- Turns with a robot's column and holds three cable conduits, so that their loops swing clear of the fixed base.
- Datum: the column's axis and the turret's underside, z up.
- Turret pad: face at y = 96 mm, z = 14.5 to 45.5, two M6 threads at x = ±15, z = 34. An earth screw at x = 38, z = 30 stays free.
- The fixed base's corners reach 181 mm from the axis, with their top at z = −67. Keep the conduits at least 40 mm outside them.
- One 34.5 mm conduit runs level in a saddle with two M5 screws 74 mm apart. Two of 21 mm rise vertically in clips with one M5 screw each.
- A snagged conduit may pull with 100 N. The column turns ±165 degrees at 163 deg/s.
- 300 a year.

The conduits have to be held far out and low, so the bracket is a shelf with an apron: out from the pad, then down beside the base. Two bends in 5 mm steel sheet do it without welding.

The apron stands at y = 250 mm, some 65 mm outside the base's corners, and hangs to z = −96. The large conduit's saddle sits on its outer face. A wing, 34 mm high, runs sideways to x = 158 and carries the two clips on the inner face, so the three conduits don't crowd each other.

A 100 N pull on the large conduit, whose middle lies at y = 270 mm, bends the foot with 100 × 169 = 16,900 N mm. On a section 48 by 5 mm that is 85 MPa, well under the steel's 235.

The foot is 48 mm wide and leaves the earth screw free. The M5 threads are cut straight into the sheet: 5 mm is enough for clamp screws, and no nuts are needed.

CAD program (FreeCAD, mm):

```python
"""Harness bracket."""

import math

import FreeCAD as App
import Part
from FreeCAD import Vector

CLEAR = {2.5: 2.9, 3: 3.4, 4: 4.5, 5: 5.5, 6: 6.6, 8: 9, 10: 11, 12: 13.5}
SIDE_PAD_Y = -96
SHELF = dict(t=5, width=48, foot=45, under=12, screws=(30, 34), skew=(120, 225), end=250)
APRON = dict(x=(25, 85), low=-96, wing=(158, 34), corner=5, saddle=(50, -49), clips=(131, 89))
SADDLE = dict(pitch=74)
X, Y, Z = Vector(1, 0, 0), Vector(0, 1, 0), Vector(0, 0, 1)


def pair(point, way, apart):
    return [point + way * (side * apart / 2) for side in (1, -1)]


SHELF_HOLES = pair(Vector(0, -SIDE_PAD_Y, SHELF["screws"][1]), X, SHELF["screws"][0])
SHELF_SADDLE = pair(Vector(APRON["saddle"][0], SHELF["end"] - SHELF["t"], APRON["saddle"][1]), Z, SADDLE["pitch"])
SHELF_CLIPS = [Vector(x, SHELF["end"] - SHELF["t"], APRON["low"] + APRON["wing"][1] / 2) for x in APRON["clips"]]


def outline(points):
    """A face through points; a fourth number rounds that corner."""
    corners = [Vector(*p[:3]) for p in points]
    count = len(points)
    bends = []
    for i, p in enumerate(points):
        corner = corners[i]
        r = p[3] if len(p) > 3 else 0
        if not r:
            bends.append((corner, None, corner))
            continue
        back = (corners[i - 1] - corner).normalize()
        ahead = (corners[(i + 1) % count] - corner).normalize()
        half = back.getAngle(ahead) / 2
        reach = r / math.tan(half)
        middle = corner + (back + ahead).normalize() * (r / math.sin(half) - r)
        bends.append((corner + back * reach, middle, corner + ahead * reach))
    edges = []
    for i, (enter, middle, leave) in enumerate(bends):
        if middle is not None:
            edges.append(Part.Arc(enter, middle, leave).toShape())
        edges.append(Part.LineSegment(leave, bends[(i + 1) % count][0]).toShape())
    return Part.Face(Part.Wire(edges))


def box_section(points, x, width, t):
    """A strip of sheet along the outside corners given in y and z, centred on x."""
    a, b, c = [Vector(x - width / 2, y, z) for y, z in points]
    u, v = (a - b).normalize() * t, (c - b).normalize() * t
    profile = [(a, 0), (b, 2 * t), (c, 0), (c + u, 0), (b + u + v, t), (a + v, 0)]
    return outline([(p.x, p.y, p.z, r) for p, r in profile]).extrude(X * width)


def shelf_outline(start, end, z):
    half, (left, right), (near, far) = SHELF["width"] / 2, APRON["x"], SHELF["skew"]
    return [(half, start, z), (half, near, z), (right, far, z), (right, end, z),
            (left, end, z), (left, far, z), (-half, near, z), (-half, start, z)]


def apron_outline(top, y):
    (left, right), (end, high), low, r = APRON["x"], APRON["wing"], APRON["low"], APRON["corner"]
    return [(left, y, top, 0), (left, y, low, r), (end, y, low, r),
            (end, y, low + high, r), (right, y, low + high, r), (right, y, top, 0)]


t, pad, top = SHELF["t"], -SIDE_PAD_Y, SHELF["under"] + SHELF["t"]
start, end, drop = pad + 3 * t, SHELF["end"] - 3 * t, top - 3 * t

foot = box_section([(pad, SHELF["foot"]), (pad, SHELF["under"]), (start, SHELF["under"])], 0, SHELF["width"], t)
shelf = outline(shelf_outline(start, end, SHELF["under"])).extrude(Z * t)
bend = box_section([(SHELF["end"], drop), (SHELF["end"], top), (end, top)],
                   sum(APRON["x"]) / 2, APRON["x"][1] - APRON["x"][0], t)
apron = outline(apron_outline(drop, SHELF["end"])).extrude(Y * -t)
part = foot.multiFuse([shelf, bend, apron]).removeSplitter()

holes = [Part.makeCylinder(CLEAR[6] / 2, t, p, Y) for p in SHELF_HOLES]
holes += [Part.makeCylinder(5 / 2, t, p, Y) for p in SHELF_SADDLE + SHELF_CLIPS]

result = part.cut(holes).removeSplitter()
Part.show(result)
```
